Background: a typist's finger meets this part thousands of times a day. It sits on a bought key switch. Heights are from the shoulder of the switch's stem, at rest.

Requirements:
- Above the shoulder the stem is a cross, 4 mm over its arms, each 1.2 mm thick, and 3.6 mm high.
- The stem sinks 4 mm into a 6.8 mm square opening in the switch's lid. The lid is 11 mm square at shoulder height and widens to 14 mm at 5.6 mm below it.
- Neighbouring keys are 19.05 mm apart and must not rub.
- Normal force 0.6 N. A leaning hand of 100 N covers at least four keys, so 25 N on one.
- It must stay on in use and pull off for cleaning.
- 52 per keyboard, 156,000 a year, in two colours.

At 156,000 a year a mould pays, so the cap is injection moulded in ABS, and one tool serves both colours.

It is a hollow shell with a 1.3 mm wall, 18.2 mm square at the foot, which leaves 0.85 mm between keys. The sides slope to a nominal 12.7 mm at the top, 11 mm up, so they release easily. A shallow dish on a 39 mm radius centres the finger.

Inside, a 5.5 mm boss reaches down to the stem's shoulder and bears on it. It enters the 6.8 mm opening with about 0.6 mm to spare each side. The cross socket is 0.1 mm wider than the stem, and eight small ribs each bite 0.1 mm into it. The ribs take up the moulding tolerance and hold by friction, so the cap still pulls off.

At 25 N, the boss's 15 mm² round the socket carries 1.7 MPa.

The part in FreeCAD (millimetres):

```python
"""Keycap."""

import math

import FreeCAD as App
import Part
from FreeCAD import Vector

cap_base, cap_top, cap_h, cap_dish, dish_r = 18.2, 12.7, 11, 0.8, 39
cap_wall = 1.3
boss_d = 5.5
cross = (4, 1.2)
rib_r, rib_bite = 0.4, 0.1  # crush ribs in each cap's socket


def rounded(corners, radii, z):
    """A closed wire at height z, with each of its square corners rounded."""
    points = [Vector(x, y, z) for x, y in corners]
    arcs = []
    for i, (p, r) in enumerate(zip(points, radii)):
        u = (points[i - 1] - p).normalize()
        v = (points[(i + 1) % len(points)] - p).normalize()
        middle = p + (u + v) * (r * (1 - math.sqrt(0.5)))
        arcs.append((p + u * r, middle, p + v * r))
    edges = []
    for i, arc in enumerate(arcs):
        edges.append(Part.Arc(*arc).toShape())
        edges.append(Part.makeLine(arc[2], arcs[(i + 1) % len(arcs)][0]))
    return Part.Wire(edges)


def plus(grow=0, inset=0, z=0):
    """The cross of a key's stem."""
    a, b = (cross[0] + grow) / 2 - inset, (cross[1] + grow) / 2 - inset
    corners = [
        (a, -b), (a, b), (b, b),
        (b, a), (-b, a), (-b, b),
        (-a, b), (-a, -b), (-b, -b),
        (-b, -a), (b, -a), (b, -b),
    ]
    return rounded(corners, [0.3 - inset, 0.3 - inset, 0.3 + inset] * 4, z)


def body(inset, edge):
    sections = []
    for z, size, r in ((0, cap_base, 1.6), (cap_h, cap_top, 3.6)):
        s = size / 2 - inset
        sections.append(rounded([(s, -s), (s, s), (-s, s), (-s, -s)], [r - inset] * 4, z))
    dish = Part.makeSphere(
        dish_r + inset, Vector(0, 0, cap_h - cap_dish + dish_r), Vector(1, 0, 0)
    )
    shape = Part.makeLoft(sections, True).cut(dish)
    top = max(shape.Faces, key=lambda f: f.CenterOfMass.z)
    return shape.makeFillet(edge, top.Edges)


roof = cap_h - cap_dish - cap_wall

# the boss's foot seats on the stem's shoulder
boss_h = roof + 0.5
boss = Part.makeCone(boss_d / 2, boss_d / 2 + boss_h * math.tan(math.radians(1)), boss_h)

rib_x = 2 * cross[0] / 3
rib_y = cross[1] + 2 * (rib_r - rib_bite)
draft = roof * math.tan(math.radians(0.6))
ribs = [
    Part.makeCone(rib_r, rib_r + draft, roof, Vector(i * x / 2, j * y / 2, 0))
    for x, y in ((rib_x, rib_y), (rib_y, rib_x))
    for i in (-1, 1)
    for j in (-1, 1)
]
socket = Part.makeLoft([plus(0.1), plus(0.1, draft, roof)], True, True)
for rib in ribs:
    socket = socket.cut(rib)

cap = body(0, 0.6).cut(body(cap_wall, 0.5)).fuse(boss)
root = App.BoundBox(-4, -4, roof - 0.5, 4, 4, roof + 1)
cap = cap.makeFillet(0.4, [e for e in cap.Edges if root.isInside(e.BoundBox)])
cap = cap.cut(socket)

result = cap
Part.show(result)
```
